A wash basket rolls into a chamber and there has to couple itself to a drive that stays there. The part wanted is the basket's half of that coupling, a ring under its frame. Heights count down from the frame's underside.

- Sprocket: upright axis, 51 teeth at 31.4 mm pitch, 17 mm wide at the root, reaching 8 mm beyond its pitch circle. The basket moves straight toward it. It stands on a sprung plate, and can be pushed back 18 mm.
- Pitch diameter on the ring: 1,370 mm.
- The teeth are 6 mm thick and lie from 18 to 24 mm down. Under load the ring may sink 12 mm at the sprocket, or rise 5 mm.
- Torque at the basket: 148 N·m, so 148 / 0.685 = 216 N at a tooth.
- It hangs from eight spokes, 45° apart.
- Parts below that don't turn stand up to 48 mm down; the sinking ring must clear them.
- Oil, chips and detergent at 60 °C.
- 40 a year.

Oil and detergent rule out a friction drive, and the sprocket must enter from the side as the basket arrives. Openings in an upright band allow both. At 31.4 mm pitch, a 1,370 mm ring takes 137 windows.

The band is 6 mm stainless 304. Its windows are lasered while the strip is flat; then it is rolled and welded. This avoids cutting teeth on a ring 1.37 m across. The seam falls in a bar between two windows, so no window is disturbed.

Each window is 23 mm high: 6 for the tooth, 12 for sinking and 5 for rising. With 6 mm of metal above and below, the band is 35 mm deep and, fully sunk, still passes 1 mm over the parts below. A width of 21 mm leaves the tooth at least 4 mm of play for finding its way in. A tooth that meets a bar instead pushes the sprocket back against its spring, and drops into a window as the sprocket starts to turn.

The bars between windows are 10.3 mm wide. Even counted as a 23 mm cantilever, one sees only 216 × 23 / 106 = 47 MPa.

The model, in CadQuery:

```python
"""Drive ring. Its seam lies at +y, between two windows.

z = 0 is its lower edge, 35 mm below the frame's underside; z counts up.
"""

import cadquery as cq

RING_R, RING_H, RING_T = 685, 35, 6
COG_MODULE = 10
WINDOWS = 2 * RING_R // COG_MODULE
WINDOW_W, WINDOW_H, WINDOW_Z = 21, 23, RING_H / 2  # the teeth run low in them: the loaded ring may sink 12 and rise 5

windows = (
    cq.Workplane("XY", origin=(0, 0, WINDOW_Z - WINDOW_H / 2))
    .polarArray(RING_R - RING_T / 2, -90, 360, WINDOWS)
    .rect(2 * RING_T, WINDOW_W)
    .extrude(WINDOW_H)
)

band = (
    cq.Workplane("XY")
    .circle(RING_R)
    .circle(RING_R - RING_T)
    .extrude(RING_H)
    .cut(windows)
)

result = band
```
